In the front axle of a small field machine, a 30 mm half shaft enters a welded gear case and ends in a bevel gear. This piece holds the shaft's ball bearing, a 6206 of 30 × 62 × 16 mm. The case's end wall is 12 mm thick with a 60 mm hole. From the inner face of that wall, the back of the gear's hub lies 16 mm into the case and must rest against the bearing's inner ring. The case is 110 mm square inside. At full wheel torque the gear loads its teeth with 6.5 kN across the shaft and pushes the bearing toward the wall with 1.7 kN. The case is packed with grease. Two per machine make 240 a year.

The gear overhangs its bearing, so the bearing belongs right behind it, inside the case. The boss is therefore a short ring on the inner face of the wall, exactly as long as the bearing: 16 mm.

An 8 mm spigot of 65.9 mm drops into the wall's hole, which is to be opened to 66 mm, and centres the ring before it is welded. Beyond the wall the ring is 75 mm across, which leaves 6.5 mm of metal round the bearing.

The seat is 61.988 mm, a light press on the outer ring. It ends level with the wall, where the bore narrows to 52 mm. A spigot for the 60 mm hole would be 2.1 mm smaller outside than the seat, so no metal would join the two. The end wall's designer is therefore asked to open the hole to 66 mm, and the spigot is drawn to suit. Then 2 mm of metal all round joins spigot and ring, about 390 mm² that the thrust pulls with only 4 MPa, and the bearing gets a shoulder 5 mm wide. Without it the gear's thrust of 1.7 kN would have no sound shoulder: the rim of a 60 mm hole under the bearing is only 1 mm wide, and the bearing's rounded edge takes up about as much. The axle tube behind the wall is 70 mm across, so it still stands on 2 mm of wall all round the larger hole. The shaft runs through with 11 mm to spare all round. S235 welds readily to the case, and every surface is turned. The weld's heat would pull a finished seat out of round, so the seat is first turned to 61 mm, and bored to 61.988 mm through the open end of the case, once the ring, the case and the axle tube behind the wall are all welded to it. The model shows the seat finished, at 61.988 mm, as the bearing finds it.

CAD program (FreeCAD, mm):

```python
"""Axle boss."""

import FreeCAD as App
import Part
from FreeCAD import Vector

AXLE_SPIGOT = 66  # the hole in the case's end wall: wider than the bearing, so that the spigot and the ring are one piece


def turned(outside, inside, edge=0.5):
    """Revolves a profile about z: rows of (diameter, z) from the low end to the high end, both ends chamfered."""
    def broken(rows, way):
        (d0, z0), (d1, z1) = rows[0], rows[-1]
        rows = [(d0 + 2 * way * edge, z0), (d0, z0 + edge), *rows[1:-1], (d1, z1 - edge), (d1 + 2 * way * edge, z1)]
        return [Vector(d / 2, 0, z) for d, z in rows]
    points = broken(outside, -1) + broken(inside, 1)[::-1]
    profile = Part.Face(Part.makePolygon(points + points[:1]))
    return profile.revolve(Vector(0, 0, 0), Vector(0, 0, 1), 360)


def steps(start, *rows):
    """A stepped profile from z = start: each row is a diameter and the z where it ends."""
    return [point for (d, z), low in zip(rows, [start, *(z for _, z in rows)]) for point in ((d, low), (d, z))]


BEARINGS = {"6002": (15, 32, 9), "6005": (25, 47, 12), "6206": (30, 62, 16)}  # ISO 15
SEATS = {size: outside - 0.012 for size, (_, outside, _) in BEARINGS.items()}  # M7


def make_axle_boss():
    seat = BEARINGS["6206"][2]
    # it holds a 6206 right behind the half shaft's mitre gear
    # the seat is drawn finished: it is turned to 61, and bored to size once all is welded
    return turned(steps(-8, (AXLE_SPIGOT - 0.1, 0), (75, seat)), steps(-8, (52, 0), (SEATS["6206"], seat)))


result = make_axle_boss()
Part.show(result)
```
